This part joins a remote-handling arm to the turning tube that carries it through a shield wall. Datum: the shoulder axis, which runs across the tube's axis.

- The tube's end face lies 44 mm behind the shoulder. It is a ring, 70 mm inside and 85 mm outside, with four M4 threads on a 77.5 mm circle, 20° to each side of top and bottom.
- The arm's shoulder is 82 mm wide and turns in two bearings 28 mm across and 7 mm wide, one at each side. On one side a screw head, 28 mm from the axis, stands out 0.45 mm further. Two discs 68 mm across turn about the axis between the bearings.
- Rope pull presses each bearing toward the tube with up to 550 N. The arm and its load add about 30 N down on each.
- Ropes leave the tube within 60 mm of width and 50 mm of height.
- An 8 mm cross pin for rope pulleys lies 38 mm behind the shoulder and 10 mm above it. The pulleys are 33 mm across and their stack is 29.4 mm wide.
- The two lower M4 screws also hold a 4 mm plate against the front of the part's foot. It is 40 mm wide there, its top edge lies 29.5 mm below the axis, and a balance weight of 1.7 kg hangs from it.
- Wiped with disinfectant; 80 a year.

The arm has to sit between two aligned bearings, so the part is a fork: a foot on the tube and two cheeks. It is milled from one block of 6061-T6 and anodised, which lets both bearing seats be bored in line. A welded fork would move after welding.

The cheeks stand 84 mm apart, 1 mm clear of the arm on each side and 0.55 mm clear of its screw head. Each is 8.5 mm thick: 7 mm for the bearing and 1.5 mm for a lip of 25 mm bore behind it. The rope pull presses the fork on to the tube, so the four M4 screws carry little of it. The cheeks taper from 86 mm high at the foot toward the shoulder.

The foot is 8 mm thick, which leaves 2 mm to the shoulder's discs. Its 64 x 56 mm window passes the ropes and also the pulleys, whose tops reach 26.5 mm above the axis, under the window's 28 mm. The cross pin's 8 mm hole runs through both sides.

The part in FreeCAD (millimetres):

```python
"""Slave fork."""

import math
import FreeCAD as App
import Part
from FreeCAD import Vector

TUBE_BORE = 70
TUBE_HOT = 108
TUBE_HEAD = 85
SLAVE_SHOULDER = 152
BANKS = ((-232, 10, 52), (-290, 183, 33), (-620, 183, 33))  # pulley stacks beyond the tube's other end; only the first one's height over the tube's axis, 10, is used here
BOSS_IN = 42
FORK_OUT = 50.5
SHOULDER_SEAT = 27.99
SHOULDER_WIDE = 7
SHOULDER_LIP = 25
PIVOT = 8
ROPE_WAY = (64, 56, 11)
FORK_BANK = (-38, BANKS[0][1])  # from the slave's shoulder: it keeps the ropes on the shoulder's idlers when the arm rises
X, Y = Vector(1, 0, 0), Vector(0, 1, 0)


def polar(r, angle):
    return r * math.cos(math.radians(angle)), r * math.sin(math.radians(angle))


def block(xs, ys, zs):
    return Part.makeBox(xs[1] - xs[0], ys[1] - ys[0], zs[1] - zs[0], Vector(xs[0], ys[0], zs[0]))


def fork_bolts():
    return [polar((TUBE_HEAD + TUBE_BORE) / 4, a) for a in (70, 110, 250, 290)]


base = TUBE_HOT - SLAVE_SHOULDER
profile = [(base, -43), (base + 8, -43), (18, -15), (18, 15), (base + 8, 43), (base, 43)]
points = [Vector(-FORK_OUT, y, z) for y, z in profile]
fork = Part.Face(Part.makePolygon(points + points[:1])).extrude(X * (2 * FORK_OUT))
tips = [e for e in fork.Edges if e.BoundBox.XLength > 1 and e.CenterOfMass.y > 17.9 and abs(e.CenterOfMass.z) > 14]
fork = fork.makeFillet(12, tips)

fork = fork.cut(block((-BOSS_IN, BOSS_IN), (base + 8, 30), (-50, 50)))

w, h, r = ROPE_WAY
rope_way = block((-w / 2, w / 2), (base, base + 8), (-h / 2, h / 2))
rope_way = rope_way.makeFillet(r, [e for e in rope_way.Edges if e.BoundBox.YLength > 1])
fork = fork.cut(rope_way)

for x, z in fork_bolts():
    fork = fork.cut(Part.makeCylinder(4.5 / 2, 8, Vector(x, base, z), Y))

for way in (X, -X):
    at = way * FORK_OUT
    seat = Part.makeCylinder(SHOULDER_SEAT / 2, SHOULDER_WIDE, at, -way)
    lip = Part.makeCylinder(SHOULDER_LIP / 2, 10, at, -way)
    fork = fork.cut(seat.fuse(lip))

fork = fork.cut(Part.makeCylinder(PIVOT / 2, 2 * FORK_OUT, Vector(-FORK_OUT, *FORK_BANK), X))

result = fork.removeSplitter()
Part.show(result)
```
